This is the left wall of a robot's tote conveyor; totes may rub its inner face. Coordinates are rearward and up from the front roller's axis.

- Bearings, 35 mm outside: at (0, 0) and (592, 0), the second sliding ±7.5. The wall must pull off over both for a belt change.
- Bearing housings outside: M5 at ±16, ±23 round each axis. Tensioner: M5 at (530, ±14).
- Crossbars: M6 at 45, 295 and 545, 13 up; and at (628.8, 37).
- Frame rail outside: M6 at 53, 240 and 515, 110.5 down.
- Outer guard: M6 at (10 and 590, 90) and (190 and 410, 50).
- Light barriers look through at (-24, 62) and (500, 62), M4 20 above and below.
- Front panel: M4 at (-31, -33). Finger bar: M4 at (-13.5, -35.8) and (-5, -41.1).
- Two cables pass.

Guard sheet limits it to -38.5, 638.5 and 113.5 up; below, it stands on the frame's cross tubes, 123 down. Loads: 300 N of totes, 500 N a roller end. 200 a year.

Nearly everything in the conveyor bolts to this wall, so hole positions matter more than strength. Through the idler opening, 500 N on 200 x 6 mm of metal is only 0.4 MPa. The bearing pulls about 9 mm outside the plate's middle, and that bending adds 500 x 9 x 6 / (200 x 6 x 6) = 3.8 MPa, still very little for 6061. The 6 mm thickness is there for M4 and M5 threads and for countersinks.

It is a flat 6061 plate, 676 x 236 mm, laser-cut; the threads and countersinks are then finished in a jig. Black anodising gives totes a hard face to rub on.

The front opening is 36 mm, so the wall slides off over a 35 mm bearing. At the idler the same width becomes a slot 51 mm long, for the 15 mm of take-up. That leaves about 4 mm of metal to the nearest housing screws.

The guard's screws enter from inside, so they are countersunk and totes pass over them. The frame's screws come from outside into clinched M6 nuts. Two 10 x 24 mm windows serve the light barriers, and two 20 mm holes take cable grommets.

The model, in FreeCAD:

```python
"""Left conveyor side.

y runs rearward from the robot's middle and z up from the floor: the front roller's axis is at y = -300, z = 590.
The inner face lies at x = 0, and the metal toward -x.
"""

import FreeCAD as App
import Part
from FreeCAD import Vector

RIGHT = Vector(1, 0, 0)
CLEAR = {3: 3.4, 4: 4.5, 5: 5.5, 6: 6.6, 8: 9}  # ISO 273, medium
CLINCH = {3: (4.2, 6.3, 1.5), 4: (5.4, 7.9, 2), 5: (6.4, 8.7, 2), 6: (8.7, 11, 4), 8: (10.5, 12.7, 5.5)}  # shank, body, height
SUNK = 2.24  # ISO 10642 head, in thread diameters


def grid(us, vs):
    return [(u, v) for u in us for v in vs]


def about(centre, points):
    return [(centre[0] + u, centre[1] + v) for u, v in points]


def pm(size):
    return (size, -size)


GROMMET_D = 20
MODULE_L = 680
MODULE_Y = MODULE_L / 2
SKIN_T = 1.2
BELT_T = 2
BELT_TOP = 617
TUBE = 25
CHEEK_T, CHEEK_Z, CHEEK_Y = 6, (467, 703), 338
RAIL_Z = CHEEK_Z[0] + TUBE / 2
CHEEK_BOLTS = grid((-247, -60, 215), [RAIL_Z])
END_PANEL_SCREWS = [(-331, 557)]
GUARD_STUDS = grid(pm(290), [680]) + grid(pm(110), [640])
ROLLER_D = 50
ROLLER_Z = BELT_TOP - BELT_T - ROLLER_D / 2
DRIVE_Y, IDLER_Y, TAKE_UP = -300, 292, 15
BEARING = (15, 35, 11)
BLOCK_SCREWS = grid(pm(16), pm(23))
JOURNAL_HOLE = 24
BEARING_PASS = BEARING[1] + 1  # the left side comes off over its floating bearings to change the belt; the right ones locate the rollers
JACK_Y = 230
JACK_SCREWS = grid([0], pm(14))
BAR = 20
BED_T = 2
BARS_Y = (-255, -5, 245)
BAR_Z = BELT_TOP - BELT_T - BED_T - BAR / 2
STOP_BAR = (MODULE_Y - SKIN_T - BAR / 2, 627)
CROSS_BARS = grid(BARS_Y, [BAR_Z]) + [STOP_BAR]
BARRIERS, BARRIER_EYE, BARRIER_HOLES = grid((200, -324), [652]), (10, 24, 3), grid([0], pm(20))
BARRIER_GROMMET, STOP_GROMMET = (80, 530), (150, 515)
NIP = (15, 25)
NIP_GAP = 3
NIP_ANGLE = 58
NIP_SCREWS = grid([0], pm(5))
NIP_PLACE = App.Placement(Vector(0, DRIVE_Y, ROLLER_Z), App.Rotation(RIGHT, NIP_ANGLE)) * App.Placement(
    Vector(0, -ROLLER_D / 2 - BELT_T - NIP_GAP - NIP[0] / 2, -NIP[1] / 2), App.Rotation()
)
NIP_HOLES = [tuple(NIP_PLACE.multVec(Vector(0, *p)))[1:] for p in NIP_SCREWS]


def spots(way, level, points):
    """Places on a face that looks toward way and lies at level; points are the two other coordinates, in x y z order."""
    k = [abs(c) for c in way].index(1)
    return [Vector(*p[:k], level, *p[k:]) for p in points]


def holes(way, level, points, d, depth):
    return [Part.makeCylinder(d / 2, depth, p, way * -1) for p in spots(way, level, points)]


def sunk(way, level, points, d, depth):
    r, head = CLEAR[d] / 2, SUNK * d / 2
    return [
        Part.makeCylinder(r, depth, p, way * -1).fuse(Part.makeCone(head, r, head - r, p, way * -1))
        for p in spots(way, level, points)
    ]


def rounded_plate(centre, width, height, radius, far):
    """Plate between x = 0 and x = far, with rounded corners."""
    y, z = centre
    box = Part.makeBox(abs(far), width, height, Vector(min(far, 0), y - width / 2, z - height / 2))
    return box.makeFillet(radius, [e for e in box.Edges if e.BoundBox.XLength > abs(far) / 2])


def slot(centre, length, d, far):
    """Slot along y between x = 0 and x = far; length is between the centres of its ends."""
    y, z = centre
    y0, y1, r = y - length / 2, y + length / 2, d / 2
    a, b = Vector(0, y0, z - r), Vector(0, y1, z - r)
    c, e = Vector(0, y1, z + r), Vector(0, y0, z + r)
    wire = Part.Wire([
        Part.LineSegment(a, b).toShape(),
        Part.Arc(b, Vector(0, y1 + r, z), c).toShape(),
        Part.LineSegment(c, e).toShape(),
        Part.Arc(e, Vector(0, y0 - r, z), a).toShape(),
    ])
    return Part.Face(wire).extrude(Vector(far, 0, 0))


def conveyor_side(side):
    """Side plate of the conveyor and black inner face of a guard; its inner face lies at x = 0."""
    out, inward, far = Vector(side, 0, 0), Vector(-side, 0, 0), side * CHEEK_T
    opening = JOURNAL_HOLE if side > 0 else BEARING_PASS
    plate = rounded_plate((0, sum(CHEEK_Z) / 2), 2 * CHEEK_Y, CHEEK_Z[1] - CHEEK_Z[0], 2, far)
    cuts = holes(out, far, [(DRIVE_Y, ROLLER_Z)], opening, CHEEK_T)
    cuts.append(slot((IDLER_Y, ROLLER_Z), TAKE_UP, opening, far))
    cuts += [rounded_plate(at, *BARRIER_EYE, far) for at in BARRIERS]
    cuts += holes(out, far, CHEEK_BOLTS, CLINCH[6][0], CHEEK_T)
    cuts += holes(out, far, CROSS_BARS, CLEAR[6], CHEEK_T)
    cuts += holes(out, far, NIP_HOLES, CLEAR[4], CHEEK_T)
    cuts += holes(out, far, END_PANEL_SCREWS + [p for at in BARRIERS for p in about(at, BARRIER_HOLES)], 4, CHEEK_T)
    cuts += holes(out, far, [STOP_GROMMET], GROMMET_D, CHEEK_T)
    blocks = about((DRIVE_Y, ROLLER_Z), BLOCK_SCREWS) + about((IDLER_Y, ROLLER_Z), BLOCK_SCREWS) + about((JACK_Y, ROLLER_Z), JACK_SCREWS)
    cuts += holes(out, far, blocks, 5, CHEEK_T)
    cuts += sunk(inward, 0, GUARD_STUDS, 6, CHEEK_T)
    return plate.cut(cuts)


part = conveyor_side(-1)
part = part.cut(holes(RIGHT, 0, [BARRIER_GROMMET], GROMMET_D, CHEEK_T))

result = part.removeSplitter()
Part.show(result)
```
